The encoder batteries of a welding robot sit on a 90 × 70 mm circuit board behind a 96 × 76 mm window in a 3 mm steel plate, and must come out through that window together with the part that shuts it. The plate has four M4 threads, cut right through into the connector box, on 108 × 88 mm round the window's centre, and about 140 × 120 mm is free on its outer face; the board has four holes for M3 screws on 80 × 60 mm and stands on 5 mm spacers. The closure must keep out dust and splashes to IP54, and 300 are needed a year.

One flat plate can be both lid and board carrier: undo four screws, and the batteries come out on it. It is laser cut from 3 mm mild steel, tumbled and powder coated.

At 120 × 100 mm it overlaps the window by 12 mm on every side, which gives a land for liquid gasket. The corners are rounded to 6 mm. Four 4.5 mm holes on 108 × 88 mm take the M4 screws.

The board's four M3 threads are tapped straight into the sheet on 80 × 60 mm. Three millimetres hold six turns of M3, enough for a board with two cells, and no nuts are needed that could drop into the connector box. But these threads run right through the lid inside the gasket, and the plate's M4 threads run through into the box, so water can creep in along all eight: with dry screws the closure misses IP54. All eight screws therefore go in with a low-strength thread sealant, renewed whenever they have been out.

CAD program (CadQuery, mm):

```python
"""Battery lid."""

import cadquery as cq

M3 = 3
M4_CLEAR = 4.5

CONNECTOR_T = 3
BOARD_HOLES = (80, 60)
BATTERY_LID = (120, 100)
BATTERY_LID_HOLES = (108, 88)

result = (
    cq.Workplane("XY")
    .box(*BATTERY_LID, CONNECTOR_T, centered=(True, True, False))
    .edges("|Z")
    .fillet(6)
    .faces(">Z")
    .workplane(origin=(0, 0, CONNECTOR_T))
    .rarray(*BATTERY_LID_HOLES, 2, 2)
    .hole(M4_CLEAR)
    # The board's threads and the plate's run right through: all eight screws go in with low-strength thread sealant
    .faces(">Z")
    .workplane(origin=(0, 0, CONNECTOR_T))
    .rarray(*BOARD_HOLES, 2, 2)
    .hole(M3)
)
```
